This conductor takes 300 A from the middle pole of a switch to a stud for a site cable.

Datum: the pole's M10 bolt, on the terminal's front face; x right, y up, z forward, in mm. The terminal is 30 wide.
- Cable stud M10, pressed in at (199, 74); the lug seats at z = 25 and is up to 37 wide.
- Insulating post M6 at (150, 74), top at z = 0.
- Phase above: lower edge y = 99; its riser ends at x = −30.
- Phase below: upper edge y = 49; its riser starts at x = 30.
- Another phase's pad crosses in front from x = 104 to 134, its rearmost point at z = 18.

Keep 8 mm in air to all of these. The cable may push or pull with 150 N. Indoors, 500 a year.

I choose 30 × 5 mm copper: 300 / 150 = 2.0 A/mm². The bar is an L that rises from the bolt and runs right at y = 74. That leaves 10 mm to the phases above and below, and 15 mm to their risers.

It stays flat on z = 0 under the crossing pad, 13 mm behind it. Only from x = 162 to 182 does it step 20 mm forward, which puts the lug's seat at z = 25. The bends have a 6 mm inside radius.

The post stands 49 mm before the stud. At its 7 mm hole a 150 N pull gives 150 × 49 / (23 × 5² / 6) = 77 MPa.

The bar ends 14 mm past the bolt, for a full contact face, and 15 mm past the stud. There a 37 mm lug overhangs the flat by up to 4 mm a side, but its 23 mm washer presses wholly within the flat. It is laser cut, bent, and drilled and reamed where fits matter. Tin keeps the joints from tarnishing.

The model, in build123d:

```python
"""Input bar L2."""

from collections import namedtuple
from build123d import *

BEND_R = 1.5
Spring = namedtuple("Spring", "outside wire coils free fitted")
Frame = namedtuple("Frame", "amps face_w face_h shaft_x outline pole_x pitch half_w half_h room_y bar_w bolt bolt_y lap blade_t knife_deep arc_w spring")
F250 = Frame(amps=250, face_w=130, face_h=81, shaft_x=-16, outline=((-27, 5), (-15, 13), (2, 17.5), (20, 16), (40, 12), (56, 8.5)),
             pole_x=-12.5, pitch=35, half_w=76.5, half_h=65, room_y=40.5, bar_w=20, bolt=8, bolt_y=54, lap=10,
             blade_t=4, knife_deep=17, arc_w=23, spring=Spring(10, 1.2, 2.5, 12, 8.5))
F400 = Frame(amps=400, face_w=167, face_h=125, shaft_x=-20, outline=((-32, 5), (-19, 13), (0, 17.5), (22, 15), (45, 12.5), (72, 10.5), (92, 8.5)),
             pole_x=-14.5, pitch=45, half_w=97, half_h=92, room_y=48, bar_w=30, bolt=10, bolt_y=78, lap=14,
             blade_t=5, knife_deep=23, arc_w=31, spring=Spring(10, 1.3, 2.5, 11.5, 8.5))
SWITCH_X, Q1_HEIGHT, Q3_HEIGHT, Q2_HEIGHT = -194.5, 888, 594, 379
SWITCHES = {"Q1": (F400, Q1_HEIGHT), "Q3": (F250, Q3_HEIGHT), "Q2": (F250, Q2_HEIGHT)}
BAR_T = 5
CLEAR = {4: 4.5, 5: 5.5, 6: 6.6, 8: 9, 10: 11}  # holes for screws
BAR_END = 15  # from a lug's stud M8 or M10
INPUT_HEIGHTS, MAINS_HEIGHTS = (1080, 1040, 1000), (775, 735, 695)  # L1, L2, L3
LOAD_PITCH, OUTPUT_HEIGHTS = 30, (240, 270, 300)
LOAD_HEIGHTS = tuple((Q2_HEIGHT + Q3_HEIGHT) / 2 + k * LOAD_PITCH for k in (-1, 0, 1))
LUG_STUD, LUG_PAD, FIRST_LANE, LANE_PITCH = 10, 30, -45, 40
STUD_XS = {name: [FIRST_LANE + (lane + 2 * k) * LANE_PITCH for k in range(3)] for name, lane in (("Input", 0), ("Output", 1), ("Mains", 1), ("Load", 2))}
PAD_SHIFT, PAD_LEAD = (LUG_PAD - F250.bar_w) / 2, 10  # a narrow bar widens downwards before its end post
STUD_HEIGHTS = {"Input": (INPUT_HEIGHTS[1], *INPUT_HEIGHTS[1:]),  # L1 turns down, so that its lug ends below the cable rail
                "Output": [h - PAD_SHIFT for h in OUTPUT_HEIGHTS], "Mains": MAINS_HEIGHTS, "Load": [h - PAD_SHIFT for h in LOAD_HEIGHTS]}
JOGGLE = 20
JOGGLE_IN = 17
BAR_BEND_R = 6
END_POST_IN = 49
END_POST_HOLE = 7
INPUT_POST_X, OUTPUT_POST_X = -101, -110  # posts on the plate
COMMON = Mode.INTERSECT


def outline(corners, z=0):
    """A face through corners (x, y) or (x, y, radius), at level z."""
    points = [c[:2] for c in corners]
    if sum(a[0] * b[1] - b[0] * a[1] for a, b in zip(points, points[1:] + points[:1])) < 0:
        points.reverse()
    with BuildSketch(Plane.XY.offset(z)) as sketch:
        Polygon(*points, align=None)
        for x, y, radius in (c for c in corners if len(c) > 2 and c[2]):
            fillet(sketch.vertices().sort_by_distance((x, y, 0))[0], radius)
    return sketch.sketch


def folded(path, t, r=BEND_R):
    """The section of a sheet that lies left of path, bent with inside radius r."""
    points = [Vector(p) for p in path]
    ways = [(b - a).normalized() for a, b in zip(points, points[1:])]
    near, far = [], []
    for p, a, b in zip(points, ways[:1] + ways, ways + ways[-1:]):
        q, turn = p + Vector(-a.Y - b.Y, a.X + b.X) * (t / (1 + a.dot(b))), round(a.cross(b).Z, 6)
        near.append((p.X, p.Y, turn and r + t * (turn > 0)))
        far.append((q.X, q.Y, turn and r + t * (turn < 0)))
    return outline(near + far[::-1])


def holes(d, at=((0, 0),)):
    with Locations(*at):
        Hole(d / 2)


def pole_xs(f):
    return [f.pole_x + k * f.pitch for k in range(3)]


def bolt_place(switch, phase, end):
    """A switch terminal's bolt on the panel; end is 1 above, -1 below."""
    f, height = SWITCHES[switch]
    return SWITCH_X + pole_xs(f)[phase], height + end * f.bolt_y


def bar_end(f, post, tip):
    """The corners round a bar's end, from its upper edge to its lower; a narrow bar widens to the pad before its end post."""
    w, spread = f.bar_w / 2, LUG_PAD - f.bar_w
    return [(tip, w, 2), (tip, w - LUG_PAD, 2), *[(post - PAD_LEAD, w - LUG_PAD, 4), (post - PAD_LEAD - spread, -w, 4)] * bool(spread)]


name = "Input"
phase = 1

switch, end, height = ("Q1", 1, INPUT_HEIGHTS[phase]) if name == "Input" else ("Q2", -1, OUTPUT_HEIGHTS[phase])
f, (x, y) = SWITCHES[switch][0], bolt_place(switch, phase, end)
w, run, rise, stud = f.bar_w / 2, STUD_XS[name][phase] - x, height - y, STUD_HEIGHTS[name][phase] - y
tip, raised = run + BAR_END, run - JOGGLE_IN
if rise - stud > w:
    raised, post = raised - BAR_BEND_R - 1, (INPUT_POST_X - x, rise)
    pad = [(run - w, rise - w, 4), (run - w, stud - BAR_END, 2), (tip, stud - BAR_END, 2), (tip, rise + w, f.bar_w)]
else:
    post = (run - END_POST_IN, stud)
    pad = [(u, rise + v, r) for u, v, r in bar_end(f, post[0], tip)[::-end]]
plan = [(-w, -end * f.lap, 2), (w, -end * f.lap, 2), (w, rise - end * w, 4), *pad, (-w, rise + end * w, f.bar_w + 4)]
with BuildPart() as part:
    extrude(Plane.XZ * folded([(-w - 1, 0), (raised - JOGGLE, 0), (raised, JOGGLE), (tip + 1, JOGGLE)], BAR_T, BAR_BEND_R), abs(rise) + LUG_PAD, both=True)
    extrude(outline(plan), 2 * JOGGLE, both=True, mode=COMMON)
    holes(CLEAR[f.bolt])
    if name == "Output" and phase:
        holes(CLEAR[6], [(OUTPUT_POST_X - x, rise)])
    holes(END_POST_HOLE, [post])
    holes(LUG_STUD, [(run, stud)])

result = part.part
```
